- Job: one of two supports that carry the rear wing's cross tubes inside the hull of a 35 kg unmanned aircraft.
- Datum: axis of the rear tube, 16 mm across. The main tube, 30 mm across, lies 69.9 mm forward and 3.1 mm higher. Both run square through the support and are bonded in.
- Cross frames stand fore and aft. Their facing sides are 102 mm ahead of the datum and 58 mm behind it. Each frame is 4 mm thick and has a slot for the support, 3.4 mm wide and 20.4 mm high, with its middle 4.6 mm below the datum.
- The hull's crown limits the height to 35 mm above the datum.
- Load per support, when the lift rotors on both sides pull alike: 206 N up, 201 mm behind the rear tube. That puts about 800 N up on the rear tube and 590 N down on the main one.
- Dry interior. 80 a year.

Two tubes must keep their distance and pass their load into two frames, all in one plane. A flat plate does that, so I laser-cut it from 3 mm plywood, which bonds well to frames and carbon tubes.

It fills the 160 mm between the frames and is 60 mm high. A tab 20 mm high at each end reaches 4 mm into the frame, so it locates itself for gluing. The holes are 30.1 and 16.1 mm, which leaves a thin bond line all round.

The rear hole is loaded hardest: 800 / (16.1 × 3) = 17 MPa of bearing pressure if nothing else helps. Most of the height lies below the tubes' axes, because the crown is close above; some 7 mm of wood remains over the large hole.

The model, in build123d:

```python
"""Rear cheek: the support of the rear wing's tubes. X points forward and Z up, from the aircraft's origin.
The datum, the rear tube's axis, lies at x = -614.2, z = 462.6; the plate's middle plane is y = 0."""

import math
from typing import NamedTuple
from build123d import *

PLY = 3
FRAME_T = 4
WING_FRAME_X = -512
TAIL_FRAME_X = -676
TAB_W = 20
REAR_CHEEK_Z = (428, 488)
ROOT_Y, ROOT_CHORD, TIP_CHORD = 250, 285, 146
MAIN_X, AFT_X, SPAR_Z = 165, 95, 3.5  # carbon spar tubes
SOCKET_D = 30
AFT_D = 16


class Wing(NamedTuple):
    name: str
    surface_name: str
    edge_x: float  # trailing edge
    edge_z: float
    incidence: float
    end_y: float  # where the tip cap begins
    surface: tuple  # y0, y1 of the control surface
    ribs: tuple  # inboard faces of the core's plain ribs
    dense: tuple  # y0, y1 of each stretch where the upper core backs its skin closely
    spar_ends: tuple  # main, aft
    main_wall: float  # of the main spar
    servo_y: float
    power_x: float  # the run of the lift motor's leads
    motor_x: float
    motor_z: float  # the motor's mounting face
    fairing: tuple  # y, leading edge, trailing edge, upper and lower section heights
    pod: tuple  # x, half width, top, bottom
    pod_seam: tuple  # x and z of two points of the plane between pod and cover
    notches: tuple  # upper and lower skin: (x0, x1, half width) round the pod beam
    beam: tuple  # x, z of the beam's arm

    @property
    def at(self):
        return Pos(self.edge_x, 0, self.edge_z) * Rot(0, -self.incidence, 0)

    @property
    def way(self):
        """The way that the pods point."""
        return math.copysign(1, self.motor_x)

    def chord(self, y):
        return ROOT_CHORD + (TIP_CHORD - ROOT_CHORD) * (y - ROOT_Y) / (self.end_y - ROOT_Y)

    def point(self, x, y, z=SPAR_Z):
        return (self.at * Pos(x, y, z)).position


REAR = Wing(
    "rear", "aileron", -709, 455, 2.5, 1875, (838, 1692), (278, 395, 470, 829, 960, 1105, 1310, 1540, 1695, 1857), ((395, 829), (960, 1310)), (1100, 1710), 1.5, 1214, 65, -815, 457,
    fairing=((ROOT_Y, ROOT_CHORD, 0, ROOT_CHORD, ROOT_CHORD), (210, 288, -1, 288, 288), (175, 293, -9, 298, 293), (150, 300, -22, 315, 300), (127, 309, -44, 345, 312),
             (107, 318, -76, 385, 330), (90, 325, -114, 420, 350), (77, 330, -152, 445, 365), (58, 334, -186, 465, 380), (48, 335, -200, 470, 385)),
    pod=((-1024, 4, 434, 430), (-1020, 13, 438, 428), (-1000, 25, 443, 428), (-950, 41, 452, 428), (-880, 54, 462, 428), (-815, 61, 469, 428), (-750, 63, 478, 429), (-690, 59, 484, 432), (-640, 46, 484, 441),
         (-608, 26, 478, 451), (-598, 8, 470, 458)),
    pod_seam=((-709, 455), (-1024, 432)),
    notches=(((-10, 82, 10), (-10, 30, 28), (-10, 14, 37)), ((-10, 52, 28), (-10, 14, 37))),
    beam=((-614, 452.5), (-640, 454.5), (-686, 461), (-766, 461), (-766, 471), (-690, 477), (-640, 473), (-614, 473)),
)


def across(y):
    """A sketch plane at y, with x and z as its axes; it extrudes toward -y."""
    return Plane.XZ.offset(-y)


wing = REAR
x0 = TAIL_FRAME_X
x1 = WING_FRAME_X
heights = REAR_CHEEK_Z

with BuildPart() as cheek:
    with BuildSketch(across(PLY / 2)):
        with Locations(((x0 + x1 + FRAME_T) / 2, sum(heights) / 2)):
            Rectangle(x1 - x0 - FRAME_T, heights[1] - heights[0])
            Rectangle(x1 - x0 + FRAME_T, TAB_W)
        for x, d in ((MAIN_X, SOCKET_D), (AFT_X, AFT_D)):
            with Locations((wing.point(x, 0).X, wing.point(x, 0).Z)):
                Circle(d / 2 + 0.05, mode=Mode.SUBTRACT)
    extrude(amount=PLY)

result = cheek.part
```
